- Supports the upper end of a vertical 16 mm ball screw and takes the blow if the lift overruns.
- Datum: screw axis, at the lower face of its end bearing (10 x 26 x 8); mm.
- The bearing is fixed on the screw and must be free to move lengthwise in its seat.
- The frame wall is 50 in front of the axis. At height 2.5 it has M5 threads at ±30 sideways, and 4 mm locating pins at ±18 that stand out 6. Screws go in from behind.
- A buffer ring, 28 x 18 x 10, must meet the lift carriage when its top is at height -20.
- The frame's side is 39 away, and meets the wall in a bend of 6 inside radius. On the other side a 65 mm pole slides, its axis 60 sideways and 35 rearward.
- Overrun force: 1,500 N upward.
- 150 a year.

The overrun governs. 1,500 N acts 50 mm from the wall, and the screws sit 12.5 mm from the block's edge, so they share 6,000 N, or 3 kN each. M5 screws hold that. The pins set the position.

I mill the block from 6061, 25 mm high. Its underside lies at -10, where the 10 mm buffer is bonded. A 50 mm square head surrounds the screw, and a foot 74 x 14 mm spreads the load on the wall. The rounded corner stays 6 mm from the pole.

The 26 mm seat is 17 mm deep. Its floor lies 2 mm below the bearing and its mouth 7 mm above, so the bearing can move either way as screw and frame grow. Reliefs of 6 mm radius beside the foot let the cutter finish the screw seats.

The part in build123d (millimetres):

```python
"""Steady block. Its origin is on the screw's axis at the block's underside, 10 below the bearing's lower face."""

from collections import namedtuple
from build123d import *

BACK = (0, 1, 0)
SIDES = (1, -1)  # the front is -y, the rear +y
PITCH = {3: 0.5, 4: 0.7, 5: 0.8, 6: 1, 8: 1.25}  # ISO 261 coarse
CORE = {3: 2.5, 4: 3.3, 5: 4.2, 6: 5, 8: 6.8}
CLEAR = {3: 3.4, 4: 4.5, 5: 5.5, 6: 6.6, 8: 9}  # ISO 273 medium
LEAD_IN = 0.5


def both_sides(spots):
    return [(side * x, y) for side in SIDES for x, y in spots]


def at_z(spots, z):
    return [(x, y, z) for x, y in spots]


FREE_BEARING = (10, 26, 8)
COLLAR_H = 70
SPINE_T = 4
SPINE_FRONT = -104
WEB_Y = SPINE_FRONT + SPINE_T
POLE_Z = 850
LIFT_STROKE = (-100, 500)
LIFT_OVERRUN, LIFT_BUFFER = 10, (18, 28, 10)
LIFT_RANGE = (LIFT_STROKE[0] - LIFT_OVERRUN, LIFT_STROKE[1] + LIFT_OVERRUN)
DOWEL = (4, 16)  # ISO 2338
SCREW_AT = (60, -50)
SCREW_Z = 700
SCREW_L = 750
BLOCK_BACK = WEB_Y - SCREW_AT[1]
BLOCK_W = 50
BLOCK_FOOT = (74, 14)
BLOCK_H = 25
BLOCK_BOLT = 30
BLOCK_DOWEL = 18
HIGH_BUFFER_Z = POLE_Z + COLLAR_H + LIFT_RANGE[1]
FREE_BLOCK_Z = HIGH_BUFFER_Z + LIFT_BUFFER[2]
Drilling = namedtuple("Drilling", "at way d depth fit blind head head_depth")


def holes(spots, way, d, depth, fit="clear", blind=False, head=0, head_depth=0):
    """Like holes, "clear", "tap" or "ream"; head is a counterbore, or without a depth a countersink."""
    return [Drilling(at, way, d, depth, fit, blind, head, head_depth) for at in spots]


def drilled_size(hole):
    """Diameter and depth that the drill leaves: under a blind thread it goes three pitches further."""
    if hole.fit == "tap":
        return CORE[hole.d], hole.depth + 3 * PITCH[hole.d] * hole.blind
    return hole.d, hole.depth


def cutters(table, above=2):
    """The room that each hole takes."""
    rooms = []
    for hole in table:
        core, depth = drilled_size(hole)
        r, mouth = hole.d / 2, (hole.head or hole.d) / 2
        outline = [(0, -above), (mouth, -above)]
        if hole.head:
            outline += [(mouth, hole.head_depth), (r, hole.head_depth or mouth - r)]
        if not hole.blind:
            outline += [(r, hole.depth + 0.5), (0, hole.depth + 0.5)]
        else:
            outline += [(r, hole.depth), (core / 2, hole.depth)] * (hole.fit == "tap") + [(core / 2, depth), (0, depth + 0.3 * core)]
        with BuildPart() as room:
            with BuildSketch(Plane.XZ):
                Polygon(*outline, align=None)
            revolve(axis=Axis.Z)
        rooms.append(facing(hole.at, hole.way) * room.part)
    return rooms


def facing(at, way, across=None):
    """A place whose z points that way."""
    return Plane(at, x_dir=across, z_dir=way).location


def rims(part, diameter, z):
    """The round edges of that diameter at that height."""
    return [e for e in part.edges().filter_by(GeomType.CIRCLE) if abs(2 * e.radius - diameter) < 0.01 and abs(e.arc_center.Z - z) < 0.01]


def block_outline():
    """A bracket that reaches from the frame's wall round the ball screw, whose axis is its origin; its foot is screwed on from behind."""
    with BuildSketch() as outline:
        RectangleRounded(BLOCK_W, BLOCK_W, 8)
        Rectangle(BLOCK_W, -BLOCK_BACK, align=(Align.CENTER, Align.MAX))
        with Locations((0, BLOCK_BACK)):
            Rectangle(*BLOCK_FOOT, align=(Align.CENTER, Align.MIN))
        fillet(outline.vertices().group_by(Axis.Y)[0], 4)
        with Locations(*both_sides([(BLOCK_W / 2, BLOCK_BACK + BLOCK_FOOT[1] + 6)])):  # the cutter runs out past the screw's seat
            Circle(6, mode=Mode.SUBTRACT)
    return outline.sketch


def block_holes(height):
    return (holes(at_z(both_sides([(BLOCK_BOLT, BLOCK_BACK)]), height / 2), BACK, CLEAR[5], BLOCK_FOOT[1])
            + holes(at_z(both_sides([(BLOCK_DOWEL, BLOCK_BACK)]), height / 2), BACK, DOWEL[0], 7, "ream", True))


FREE_SEAT = FREE_BLOCK_Z + BLOCK_H - SCREW_Z - SCREW_L + 2

with BuildPart() as block:
    extrude(block_outline(), amount=BLOCK_H)
    with Locations((0, 0, BLOCK_H)):
        CounterBoreHole(LIFT_BUFFER[0] / 2, FREE_BEARING[1] / 2, FREE_SEAT)  # H7
    chamfer(rims(block, FREE_BEARING[1], BLOCK_H), LEAD_IN)
    add(cutters(block_holes(BLOCK_H)), mode=Mode.SUBTRACT)

result = block.part
```
